Eighty times a year we need the piece that joins a jack's leg to its round foot plate. The leg is a square tube, 70 mm outside with 10 mm corners and a 5 mm wall, and it has an M5 thread in two opposite sides, 24 mm above its lower end. The foot plate is 200 mm across and 12 mm thick, centred under the leg, and this piece is welded to it. The jack pushes with up to 15 kN, and on rough ground the floor may push back at the plate's rim, 100 mm off centre. With the leg fully raised, the housing round it comes down to 46 mm above the leg's lower end. The foot must come off for repair, and it stands in mud and water.

I make it a socket: the leg stands on a solid floor, so thrust goes straight into the foot plate, and the two M5 screws only keep the foot from falling off. It is milled from square bar of S355, which welds well to the plate and gives floor and walls in one piece.

The socket is 70.4 mm square, 0.2 mm of play a side, with the leg's own 10 mm corners, which a cutter leaves anyway. It is 43 mm deep, so the rim stops 3 mm short of the housing when the leg is up. The floor is 8 mm thick.

Outside it is 78 mm square, which leaves walls of 3.8 mm. A push at the plate's rim gives 15 × 0.1 = 1.5 kN m, or about 56 MPa of bending in that hollow section, and 60 MPa where a hole crosses it. How the thin walls take the leg's prying near the rim is still to be tested.

The screws go through upright slots, which keep them out of the load. A push at the plate's rim tips the leg in its play until the walls hold it, which lifts its far side by 0.4 / 43 × 70 = 0.65 mm, but round 5.5 mm holes would leave an M5 screw only 0.25 mm. With the push in line with the screws, one of them would first take up to 15 × 65 / 70 = 14 kN, and even in class 10.9 it shears at about 9 kN. So the slots are 5.5 mm wide and 7.5 mm high, with the extra 2 mm upward, which gives the screws 2.25 mm. A raised foot can sag by as much, away from the housing.

A closed socket would keep its water, and the foot would rust on to the leg. So a 6 mm hole runs right across, through the two sides without screws and centred on the level of the socket's floor, drilled before the socket is milled; the groove that this leaves in the floor, 3 mm deep, lets water out from under the leg's end. The hole starts 5 mm above the foot plate, which leaves room for a 5 mm weld. The 0.2 mm gap round the leg still holds water, so the leg's end must be coated with waterproof grease each time the foot goes on.

CAD program (CadQuery, mm):

```python
"""Shoe. z = 0 is the ground, under the foot plate's 4 mm rubber sole; the plate's top is at 16, and the leg's lower end at 24."""

import cadquery as cq

CLEAR = {3: 3.4, 4: 4.5, 5: 5.5, 6: 6.6, 8: 9, 10: 11, 12: 13.5, 16: 17.5, 20: 22}
LEG = 70
LEG_Z = (24, 680)
SHOE = 78
SHOE_TOP = 67
PAD = 16
SOCKET_PLAY = 0.2

SHOE_SCREW = [(0, 48)]
SCREW_LIFT = 2  # the screws' slots are so much higher than wide, as the leg lifts when it tips in its play
SHOE_DRAIN = 6


def make_shoe():
    shoe = (
        cq.Workplane("XY")
        .workplane(offset=PAD)
        .rect(SHOE, SHOE)
        .extrude(SHOE_TOP - PAD)
        .edges("|Z")
        .fillet(8)
    )
    socket = (
        cq.Workplane("XY")
        .workplane(offset=LEG_Z[0])
        .rect(LEG + 2 * SOCKET_PLAY, LEG + 2 * SOCKET_PLAY)
        .extrude(SHOE_TOP - LEG_Z[0])
        .edges("|Z")
        .fillet(10)
    )
    y, z = SHOE_SCREW[0]
    screws = (
        cq.Workplane("YZ")
        .center(y, z + SCREW_LIFT / 2)
        .slot2D(CLEAR[5] + SCREW_LIFT, CLEAR[5], 90)
        .extrude(SHOE, both=True)
    )
    # drilled before the socket is milled; it leaves a groove under the leg's end
    drain = (
        cq.Workplane("XZ")
        .center(0, LEG_Z[0])
        .circle(SHOE_DRAIN / 2)
        .extrude(SHOE, both=True)
    )
    return shoe.cut(socket).cut(screws).cut(drain)


result = make_shoe()
```
